In this servo gearbox the second reduction wheel turns round a fixed tower that covers the motor's pinion. We need 50,000 a year.

Heights are from the gearbox floor, on the wheel's axis.

- Tower: 7 mm across up to +3.5, then 4.6 mm up to +6.25. It stands still.
- Driver: 13 teeth, module 0.3, 20 degrees, shift +0.5, 9 mm away, teeth from +1.55 to +3.15.
- Below, a neighbouring wheel ends at +1.55. Above, a pinion 6.4 mm across on the driver's axis starts at +3.25.
- The wheel carries a hardened pinion of 10 teeth, module 0.4, shift +0.4. Its teeth are shortened to 4.6 mm across from +6.35 to a shoulder at +8.15, and it enters from above.
- A large wheel sweeps overhead from +8.45.
- Torque at stall: 0.37 N m; reduction about 3.6:1.

The teeth must run low, beside the driver, while the pinion sits above the tower. That makes the wheel a hat: a toothed brim, a hollow body over the tower, and a crown that holds the pinion.

The brim has 47 teeth of module 0.3, shift -0.5, and is 14.4 mm across. Its neighbours leave 1.7 mm of height; at 1.2 mm thick it has about 0.25 mm on each side. The body is 7.6 mm inside, 0.3 mm clear of the tower, and 9.6 mm outside. The crown is 1.7 mm thick and ends 0.3 mm under the large wheel.

The crown's socket has the outline of the pinion's shortened teeth, so these carry the torque. It is 0.01 mm tight and countersunk on top.

16MnCr5 allows both states in one piece: the brim is case-hardened for its teeth, and the crown stays soft for the press fit. The wheel is turned from both sides, broached and hobbed.

The part in CadQuery (millimetres):

```python
"""Wheel 2. Shaped like a hat, to cover the fixed tower.

Z = 0 is the brim's lower face, 1.8 mm above the gearbox floor. The levels in GEAR_2 are from the servo's bottom face, where that floor lies at 28.1.
"""

import math
import cadquery as cq

PRESS = 0.01


class Teeth:
    def __init__(self, module, count, shift, pressure=20, backlash=0.02):
        self.module = module
        self.count = count
        self.shift = shift
        self.pressure = pressure
        self.backlash = backlash

    @property
    def pitch_r(self):
        return self.module * self.count / 2

    @property
    def tip_r(self):
        return self.pitch_r + self.module * (1 + self.shift)

    @property
    def root_r(self):
        return self.pitch_r - self.module * (1.25 - self.shift)


SHIFT = 0.4
WHEEL_2 = Teeth(0.3, 47, -0.5)
PINION_2 = Teeth(0.4, 10, SHIFT)


class CompoundGear:
    """A wheel on the shortened teeth of its pinion: the wheel's levels, and the spigot between them and its fit."""

    def __init__(self, pinion, wheel_z, spigot_d, pilot_d, tight):
        self.pinion = pinion
        self.wheel_z = wheel_z
        self.spigot_d = spigot_d
        self.pilot_d = pilot_d
        self.tight = tight


GEAR_2 = CompoundGear(PINION_2, (29.9, 36.25), 4.6, 3.8, PRESS)
HAT_BRIM, HAT_D, HAT_BORE, HAT_CROWN, HAT_EDGE = 1.2, 9.6, 7.6, 1.7, 0.4


def polar(r, degrees):
    return (r * math.cos(math.radians(degrees)), r * math.sin(math.radians(degrees)))


def flank_angle(teeth, r, play=0):
    """Half of a tooth's angle at radius r; below the base circle the flank is radial."""
    a = math.radians(teeth.pressure)
    at_r = math.acos(min(1, teeth.pitch_r * math.cos(a) / r))
    thick = teeth.module * (math.pi / 2 + 2 * teeth.shift * math.tan(a)) - teeth.backlash + 2 * play
    return math.degrees(thick / (2 * teeth.pitch_r) + math.tan(a) - a - math.tan(at_r) + at_r)


def toothed(teeth, inner=None, outer=None, play=0):
    """Outline of involute teeth between two radii, with one tooth on +X; play thickens each flank."""
    inner, outer = inner or teeth.root_r, outer or teeth.tip_r
    start = max(inner, teeth.pitch_r * math.cos(math.radians(teeth.pressure)))
    radii = [start + (outer - start) * f for f in (0, 0.1, 0.35, 0.65, 1)]
    flank = [(r, flank_angle(teeth, r, play)) for r in radii]
    foot, tip = flank[0][1], flank[-1][1]
    pitch = 360 / teeth.count

    outline = cq.Workplane("XY").moveTo(*polar(inner, -foot))
    for i in range(teeth.count):
        mid = i * pitch
        if start > inner:
            outline = outline.lineTo(*polar(start, mid - foot))
        outline = (
            outline
            .spline([polar(r, mid - a) for r, a in flank[1:]], includeCurrent=True)
            .threePointArc(polar(outer, mid), polar(outer, mid + tip))
            .spline([polar(r, mid + a) for r, a in flank[-2::-1]], includeCurrent=True)
        )
        if start > inner:
            outline = outline.lineTo(*polar(inner, mid + foot))
        outline = outline.threePointArc(polar(inner, mid + pitch / 2), polar(inner, mid + pitch - foot))
    return outline.close()


def socket(gear):
    """The toothed hole in a wheel, which takes the pinion's shortened teeth."""
    return toothed(gear.pinion, gear.pilot_d / 2, (gear.spigot_d - gear.tight) / 2, play=-gear.tight / 2)


def socket_mouth(gear):
    return gear.spigot_d + 0.1


def socket_hole(gear):
    """The socket through a wheel, countersunk at the top, where the pinion enters, so that its teeth find their places."""
    high = gear.wheel_z[1] - gear.wheel_z[0]
    inner, mouth = gear.pilot_d / 2 - 0.1, socket_mouth(gear) / 2
    depth = mouth - inner
    countersink = cq.Solid.makeCone(inner, mouth, depth, pnt=cq.Vector(0, 0, high - depth))
    return socket(gear).extrude(high).union(cq.Workplane(obj=countersink))


high = GEAR_2.wheel_z[1] - GEAR_2.wheel_z[0]
hat = cq.Workplane("XY").circle(HAT_D / 2).extrude(high).faces(">Z").edges().chamfer(HAT_EDGE)
bore = cq.Workplane("XY").circle(HAT_BORE / 2).extrude(high - HAT_CROWN)

result = (
    toothed(WHEEL_2)
    .extrude(HAT_BRIM)
    .union(hat)
    .cut(bore)
    .cut(socket_hole(GEAR_2))
)
```
